Two breakers on the same phase must be linked at their lower screw clamps. Design the link; one goes into each of 5,000 boards a year.

Datum: x from the middle of the row, v up from the rail's axis, h forward from its face. The clamp screws stand at x -97.9 and 8.9, v -34.5. They are M5 with 9 mm heads, and back out to leave 2.3 mm over a seat at h 33. The link must go in and out from below with the screws still in place. Each breaker's opening is 12.6 mm wide. Other poles' links sit at the same seat height, 17.8 mm away.

An insulating profile carries you in a slot 1.5 high, centred at h 30.25, from v -56.4 upward; its dividing ribs end at v -45.3. Between the end caps' fingers there are 201.8 mm, centred on x 0. The link carries 16 A continuously, and short-circuit current until a breaker opens.

The link lies in one plane and clamps in another, 3.5 mm further forward. I stamp it from 1.5 mm copper in a progressive die, which cuts the forks and cranks them.

The bar is 201.7 mm long and 6.7 mm wide, so its section is 10 mm²; 16 A gives 1.6 A/mm². Two necks, 5.6 mm wide, lead to the forks. They are the narrowest place, at 8.4 mm² and 1.9 A/mm².

Each neck cranks forward between v -44.2 and -42.4, just clear of the profile's ribs, and ends flat at the clamp's seat. The fork is 12 mm wide with a 6 mm open slot, so it slides past the M5 shank and bears under the head on both sides. To the fork of the next pole 5.8 mm of air remain.

Only two forks are cut, 106.8 mm apart. The copper between them stays inside the profile.

The model, in CadQuery:

```python
"""Comb bar L1. X is the brief's v, Y its h, and Z its x along the row."""

from math import atan2, tan
import cadquery as cq

PLAY = 0.05  # round a part in its moulded pocket
COMB_X = 104.5
COMB_H = (21, 36)
COMB_CAP = 1.2
COMB_BAR_V = (-56.4, -49.7)
COMB_BAR_PITCH = 3.5
COMB_FINGER = 2.4
FORK_W, FORK_SLOT, FORK_NECK, FORK_FLARE, FORK_TIP = 12, 6, 5.6, (-41.1, -39.1), -30.3
FORK_CRANKS = [(), (-44.2, -42.4), (-43.4, -43.4), (-43.4, -43.4)]  # v of each bar's two bends
MODULE = 17.8
BREAKERS = 6
POLE = MODULE / 2  # the line pole lies at -Z, the neutral pole at +Z
SCREW_V = 34.5
BAR_H = (17.3, 33)
FORK_T = 1.5


def mid(span):
    return (span[0] + span[1]) / 2


def strip(path, thickness, radius, length):
    """A strip that is cranked up along a centre line of four points, with one inside radius."""
    start, low, high, tip = path
    half = thickness / 2
    shift = half * tan(atan2(high[1] - low[1], high[0] - low[0]) / 2)
    low_in, low_out = (low[0] - shift, low[1] + half), (low[0] + shift, low[1] - half)
    high_in, high_out = (high[0] + shift, high[1] - half), (high[0] - shift, high[1] + half)

    def bends(*points):
        first, second = [cq.selectors.NearestToPointSelector((*p, 0)) for p in points]
        return first + second

    return (
        cq.Workplane("XY")
        .polyline([
            (start[0], start[1] - half), low_out, high_in, (tip[0], tip[1] - half),
            (tip[0], tip[1] + half), high_out, low_in, (start[0], start[1] + half),
        ])
        .close()
        .extrude(length / 2, both=True)
        .edges(bends(low_in, high_in)).fillet(radius)
        .edges(bends(low_out, high_out)).fillet(radius + thickness)
    )


COMB_LEVELS = [BAR_H[1] + FORK_T / 2 - k * COMB_BAR_PITCH for k in range(4)]  # N, L1, L2, L3
BREAKER_X = [(2 * k + 1 - BREAKERS) * MODULE for k in range(BREAKERS)]
level = 1
forks = [x - POLE for x in BREAKER_X[0::3]]

h, front, end = COMB_LEVELS[level], COMB_LEVELS[0], COMB_X - COMB_CAP - COMB_FINGER - PLAY
flank = [(FORK_NECK / 2, mid(COMB_BAR_V)), (FORK_NECK / 2, FORK_FLARE[0]), (FORK_W / 2, FORK_FLARE[1]), (FORK_W / 2, FORK_TIP)]
height = COMB_H[1] - COMB_H[0]


def across():
    """A sketch plane in Z and X, at the foot of the comb."""
    return cq.Workplane("ZX", origin=(0, COMB_H[0], 0))


slot = (
    across()
    .moveTo(0, mid((-SCREW_V, FORK_TIP)))
    .slot2D(FORK_TIP + SCREW_V + FORK_SLOT, FORK_SLOT, 90)
    .extrude(height)
)
tooth = (
    across()
    .polyline(flank + [(-z, v) for z, v in reversed(flank)])
    .close()
    .extrude(height)
    .edges("|Y and >X").fillet(0.8)
    .cut(slot)
)
plan = (
    across()
    .moveTo(0, mid(COMB_BAR_V))
    .rect(2 * end, COMB_BAR_V[1] - COMB_BAR_V[0])
    .extrude(height)
)
for x in forks:
    plan = plan.union(tooth.translate((0, 0, x)))

path = [(COMB_BAR_V[0], h), *zip(FORK_CRANKS[level], (h, front)), (FORK_TIP, front)]
result = strip(path, FORK_T, 1.2, 2 * COMB_X).intersect(plan)
```
